A scrap-cable machine cracks brittle insulation off wire up to 5 mm thick by squeezing it between two rollers. We need the upper roller's working surface, slipped over a 29.98 mm shaft.

Measure from the shaft's collar. The sleeve fills the first 96.5 mm; there a 50 mm ring of the clamped blade stack presses on it. A key 8 mm wide stands 3 mm proud from 28 to 68 mm. Wire of mixed thickness enters over two strips 36 mm wide, centred at 24 and 70 mm.

The lower roller, 79 mm in diameter, grows to 84 mm at 98.5 mm. The axes come within 76 mm; the rollers must not touch. Springs press the wire with up to 1,295 x 470/359 = 1,695 N. A stalled motor puts 32 x 14.2 x 0.88 / 2 = 200 N m on the sleeve. Dry, dusty shed; 500 a year.

The diameter follows from the closest position. At 72 mm the gap is 76 - 39.5 - 36 = 0.5 mm, so the rollers never touch and thin wire is still squeezed.

Thicker wire needs more room. Under the second entry I turn three round grooves of 4 mm radius, 1, 1.5 and 2 mm deep, at 58, 70 and 82 mm. They open the gap to 1.5, 2 and 2.5 mm. The first entry stays plain. The sleeve ends 2 mm before the lower roller's step, where 42 + 36 = 78 mm would not fit between the axes.

The bore has a broached 8 mm keyway, 3.3 mm deep. In a jam the key carries 200 / 0.015 = 13.3 kN on about 3 x 32 mm, or 139 N/mm², which C45 bears. It is turned and bored in one chucking to run true. Its surface is induction hardened against wear; bore and end faces are then ground.

The part in build123d (millimetres):

```python
"""Crushing sleeve."""

import math
from build123d import *

CHAMFER = 1
CENTRES = 76
BARREL_Y = 212
ARBOR_D = 30
INFEED_D = 84
SLEEVE_D = 72
BLADE_D = 70
MIDDLE_BLADE_D = 66
SMALL_BLADE_D = 62
END_BLADE_D = 54
BLADE_T = 3
CHANNELS = [(180, 27, 44, 40), (134, 18, 32, 30), (100, 14, 23, 21), (72, 9.5, 17, 16), (50, 7, 12, 11),
            (33, 5.7, 9, 8.5), (16, 4.8, 8, 6.5), (-1, 3.8, 7, 5.5), (-18, 2.8, 5, 4.5), (-31, 1.9, 4, 3.5), (-44, 1.4, 3, 2.5)]
GROOVE_EDGE_R = 0.8
VEE_SLOPE, VEE_CORNER_R = 30, 3.5  # for vee channels in the lower roller; the sleeve has none
FLATS = [(-67.5, 2.5, 12), (-98.5, 1.5, 7)]  # twin-blade channels: place, gap, width
CRUSH_R = 4
CRUSH_GROOVES = [(-130, 2), (-142, 1.5), (-154, 1)]
CHANNEL_BLADES = [END_BLADE_D, SMALL_BLADE_D, MIDDLE_BLADE_D, BLADE_D, BLADE_D, SMALL_BLADE_D, MIDDLE_BLADE_D, MIDDLE_BLADE_D, BLADE_D, BLADE_D, BLADE_D]
UPPER_BLADES = {**{c[0]: d for c, d in zip(CHANNELS, CHANNEL_BLADES)}, **{f[0] + s * BLADE_T / 2: BLADE_D for f in FLATS for s in (1, -1)}}
SLEEVE_Y = -115.5
SLEEVE_L = SLEEVE_Y + BARREL_Y
KEY_W = 8
KEYWAY_DEPTH = 3.3
KEYWAY_R = 0.5
UP = (Align.CENTER, Align.CENTER, Align.MIN)
X = Vector(1, 0, 0)
Z = Vector(0, 0, 1)


def at(point, way=Z, across=None):
    """A place with its z along way and its x along across."""
    return Plane(origin=point, z_dir=way, x_dir=across or (X if abs(Vector(way).Z) > 0.99 else Z)).location


def groove_root(channel):
    """From the lower roller's axis to the channel's largest cable."""
    return CENTRES - UPPER_BLADES[channel[0]] / 2 - channel[1]


def step(d, near, far, edge=0):
    """Half section of one diameter of a shaft, with chamfered edges."""
    with BuildSketch(mode=Mode.PRIVATE) as half:
        with Locations((0, near)):
            Rectangle(d / 2, far - near, align=Align.MIN)
        if edge:
            chamfer(half.vertices().group_by(Axis.X)[-1], edge)
    return half.sketch


def round_groove(root, y, width):
    with BuildSketch(mode=Mode.PRIVATE) as groove:
        with Locations((root, y)):
            SlotOverall(INFEED_D, width, align=(Align.MIN, Align.CENTER))
    return groove.sketch


def vee(channel):
    """Radius at the point of the vee in which the channel's largest cable lies at its root, and the radius that rounds the point."""
    cable = channel[3]
    return groove_root(channel) + cable / 2 * (1 - 1 / math.cos(math.radians(VEE_SLOPE))), round(cable / 3)


def vee_groove(channel):
    (point, radius), y, half = vee(channel), channel[0], channel[2] / 2
    edge = point + half * math.tan(math.radians(VEE_SLOPE))
    with BuildSketch(mode=Mode.PRIVATE) as groove:
        Polygon((point, y), (edge, y - half), (INFEED_D, y - half), (INFEED_D, y + half), (edge, y + half), align=None)
        fillet(groove.vertices().group_by(Axis.X)[1], VEE_CORNER_R)
        fillet(groove.vertices().group_by(Axis.X)[0], radius)
    return groove.sketch


def grooved_barrel(d, near, far, grooves, vees=()):
    """Grooves: root radius, place and width; vees: channels. Their edges are rounded."""
    with BuildPart(mode=Mode.PRIVATE) as barrel:
        with BuildSketch(Plane.XZ):
            add(step(d, near, far, CHAMFER))
            for groove in grooves:
                add(round_groove(*groove), mode=Mode.SUBTRACT)
            for channel in vees:
                add(vee_groove(channel), mode=Mode.SUBTRACT)
        revolve(axis=Axis.Z)
        fillet(barrel.edges().filter_by(GeomType.CIRCLE).group_by(SortBy.RADIUS)[-1].sort_by(Axis.Z)[1:-1], GROOVE_EDGE_R)
    return barrel.part


def sleeve_grooves():
    return [(SLEEVE_D / 2 - depth, y + BARREL_Y, 2 * CRUSH_R) for y, depth in CRUSH_GROOVES]


def keyed_bore(d, length):
    """The room of an H7 bore with its lead-ins and its DIN 6885 keyway."""
    with BuildPart(mode=Mode.PRIVATE) as bore:
        with BuildSketch():
            Circle(d / 2)
            RectangleRounded(d / 2 + KEYWAY_DEPTH, KEY_W, KEYWAY_R, align=(Align.MIN, Align.CENTER))
        extrude(amount=length)
        with Locations(Pos(), at((0, 0, length), -Z)):
            Cone(d / 2 + CHAMFER, d / 2, CHAMFER, align=UP)
    return bore.part


with BuildPart() as sleeve:
    add(grooved_barrel(SLEEVE_D, 0, SLEEVE_L, sleeve_grooves()))
    add(keyed_bore(ARBOR_D, SLEEVE_L), mode=Mode.SUBTRACT)

result = sleeve.part
```
